Inside a robot's forearm, three thin leads (4, 4 and 3 mm) must get past a running belt into the hollow wrist joint. Guide them.

Datum is the joint's axis on its flat aluminium floor; x points to the tip, heights rise toward the cover.

- The floor has a radius of 52 mm and can be tapped. Screw heads 3 mm high stand on it within 31 mm of the axis.
- Pulley on the axis: 42 mm across, from 4 to 17 mm high. The belt's two runs go toward −x, 18.7 mm either side of the centre line.
- A tube of 13 mm bore ends on the axis at 18 mm. It turns ±135 degrees and twists the leads.
- The cover's inside is at 31 mm.
- A motor plate begins at x = −164. The leads' slack loop lies below floor level between floor and plate, and must stay out of the belt.

Only the leads load it. 300 a year.

There are two jobs: hold the loop down, and carry the leads over the pulley. One printed piece does both.

A flat apron, 130 × 70 mm and 3 mm thick, reaches from x = −161 to −31. It covers the loop, passes 1 mm below the level of the pulley and stops short of the screw heads. Two M3 screws hold it at (−36, ±27), on the floor.

The leads rise through a shaft 15 mm square at x = −60, between the belt's runs. With 2 mm walls it is 19 mm wide, well inside the 37 mm between them. A 10 mm radius turns the leads into a channel toward the axis. Its underside is at 19 mm, 2 mm above the pulley, and its rim at 30 mm, 1 mm below the cover, which closes it. A 14 mm hole drops them into the tube. The channel leaves them room to twist.

A plain two-part mould could make this duct without sliding cores, for the channel is open at the top and the shaft at both ends. But 300 a year would have to pay for its tool, the walls would need draft, and the solid block between shaft and pulley, 21.5 mm long, would have to be cored out. Nylon powder printing needs no tool, and PA12 is tough and does not cut the leads.

CAD program (build123d, mm):

```python
"""Lead guide. Its apron keeps the leads' slack loop below the belt. Its duct takes them, free to turn, between the belt's runs and over the pulley into the tube of the wrist joint, J5."""

import math
from typing import NamedTuple
from build123d import *

FOREARM = 647
PITCH = {3: 0.5, 4: 0.7, 5: 0.8, 6: 1, 8: 1.25, 10: 1.5, 16: 2}
CLEARANCE = {3: 3.4, 4: 4.5, 5: 5.5, 6: 6.6, 8: 9, 10: 11}
SUNK_HEAD, POINT = 2.24, 140  # head of ISO 10642 in diameters; drill point angle
GASKET_GAP = 0.8


def top(z, x=0, y=0):
    return Plane((x, y, z), (1, 0, 0), (0, 0, 1))


def near(y, x=0, z=0):
    return Plane((x, y, z), (1, 0, 0), (0, -1, 0))


def bolt_circle(count, pcd, start=0):
    angles = [math.radians(start + 360 * k / count) for k in range(count)]
    return [(pcd / 2 * math.cos(a), pcd / 2 * math.sin(a)) for a in angles]


def both_sides(spots):
    return [(x, side * y) for x, y in spots for side in (1, -1)]


class Holes(NamedTuple):
    """Equal holes in a face whose z points out of the metal. kind: through, blind, flat or reamed."""
    face: Plane
    spots: list
    d: float
    depth: float
    kind: str = "through"
    thread: int = 0
    thread_depth: float = 0
    sink: float = 0


def threads(face, spots, d, depth, through=False):
    drilled = depth if through else math.ceil(depth + 2 * PITCH[d])
    return Holes(face, spots, round(d - PITCH[d] + 0.01, 1), drilled, "through" if through else "blind", d, depth)


class Screws(NamedTuple):
    """Equal screws. face is that of the tapped piece, z toward the heads; grip is what they clamp."""
    face: Plane
    spots: list
    d: int
    length: float
    grip: float
    standard: str = "ISO4762"

    def tapped(self, face=None, through=0):
        depth = through or math.ceil(self.length - self.grip + 1.6 * PITCH[self.d])
        return threads(face or self.face, self.spots, self.d, depth, bool(through))

    def under_gasket(self):
        """Their threads, where a gasket lies between the face and the tapped piece."""
        return self._replace(grip=self.grip + GASKET_GAP).tapped(self.face.offset(-GASKET_GAP))

    def clear(self, face=None):
        sink = round(SUNK_HEAD * self.d, 1) if self.standard == "ISO10642" else 0
        return Holes((face or self.face).offset(self.grip), self.spots, CLEARANCE[self.d], self.grip, sink=sink)


def outline(corners):
    """A polygon; a third number rounds that corner."""
    points = [c[:2] for c in corners]
    turn = sum(a[0] * b[1] - a[1] * b[0] for a, b in zip(points, points[1:] + points[:1]))
    with BuildSketch() as shape:
        Polygon(*(points if turn > 0 else points[::-1]), align=None)
        for x, y, *radius in corners:
            if radius:
                fillet(shape.vertices().sort_by_distance((x, y, 0))[0], radius[0])
    return shape.sketch


def box_outline(x0, x1, y0, y1, radius):
    return outline([(x0, y0, radius), (x1, y0, radius), (x1, y1, radius), (x0, y1, radius)])


def turned(profile, face=Plane.XY):
    """A solid of revolution about the face's z, from corners (r, z)."""
    with BuildPart() as part:
        revolve(Plane.XZ * outline(profile), Axis.Z)
    return face.location * part.part


def raised(shape, face, height, taper=0.0, edge=0.0):
    """An outline raised from a face, with draft and a radius round its top."""
    with BuildPart() as part:
        extrude(shape, amount=height, taper=taper)
        if edge:
            fillet(part.faces().sort_by(Axis.Z)[-1 if height > 0 else 0].edges(), edge)
    return face.location * part.part


def drill(*patterns):
    for h in patterns:
        r, major = h.d / 2, (h.thread or h.d) / 2
        mouth = [(h.sink / 2, 0), (major, major - h.sink / 2)] if h.sink else [(major, 0)]
        step = [(major, -h.thread_depth), (r, -h.thread_depth)] if 0 < h.thread_depth < h.depth else []
        point = r / math.tan(math.radians(POINT / 2)) if h.kind in ("blind", "reamed") else 0
        cutter = turned([(0, 0), *mouth, *step, (r if step else major, -h.depth), (0, -h.depth - point)])
        add([h.face.location * Pos(*spot) * cutter for spot in h.spots], mode=Mode.SUBTRACT)


class StrainWave(NamedTuple):
    """Hollow-shaft unit; z runs from its fixed face toward the output."""
    d: float
    body: float
    body_length: float
    flange: float
    pilot: float
    out_pilot: float
    shaft: float
    bore: float
    shaft_out: float
    fixed_bolts: list
    out_bolts: list
    bolt: int


REDUCER_5 = StrainWave(80, 64, 20, 12, 45, 40, 25, 19, 23, bolt_circle(8, 55, 22.5), bolt_circle(8, 74, 22.5), 3)
J5_FLANGE_Y = -42
J5_FIXED_Y = J5_FLANGE_Y - REDUCER_5.flange - REDUCER_5.body_length
J5_FLOOR_Y = J5_FIXED_Y - 6
J5_TUBE = (17, 13, 24)
GUIDE_SCREWS = Screws(near(J5_FLOOR_Y, FOREARM), both_sides([(-36, 27)]), 3, 10, 3, "ISO7380")
APRON_X, APRON_W, DUCT_X, DUCT_W, DUCT_WALL, DUCT_Z = (-161, -31), 70, -60, 15, 2, (19, 30)

(low, high), half, back = DUCT_Z, DUCT_W / 2, DUCT_X - DUCT_W / 2
outside = [(back - DUCT_WALL, 0), (APRON_X[1], 0), (APRON_X[1], low, 2), (half + DUCT_WALL, low), (half + DUCT_WALL, high), (back - DUCT_WALL, high)]
inside = [(back, -1), (back + DUCT_W, -1), (back + DUCT_W, low + DUCT_WALL, 10), (half, low + DUCT_WALL), (half, high + 1), (back, high + 1)]
with BuildPart() as guide:
    extrude(box_outline(*APRON_X, -APRON_W / 2, APRON_W / 2, 4), amount=GUIDE_SCREWS.grip)
    add(raised(outline(outside), near(half + DUCT_WALL), DUCT_W + 2 * DUCT_WALL))
    add(raised(outline(inside), near(half), DUCT_W), mode=Mode.SUBTRACT)
    drill(Holes(top(low + DUCT_WALL), [(0, 0)], J5_TUBE[1] + 1, DUCT_WALL), GUIDE_SCREWS.clear(Plane.XY))

result = guide.part
```
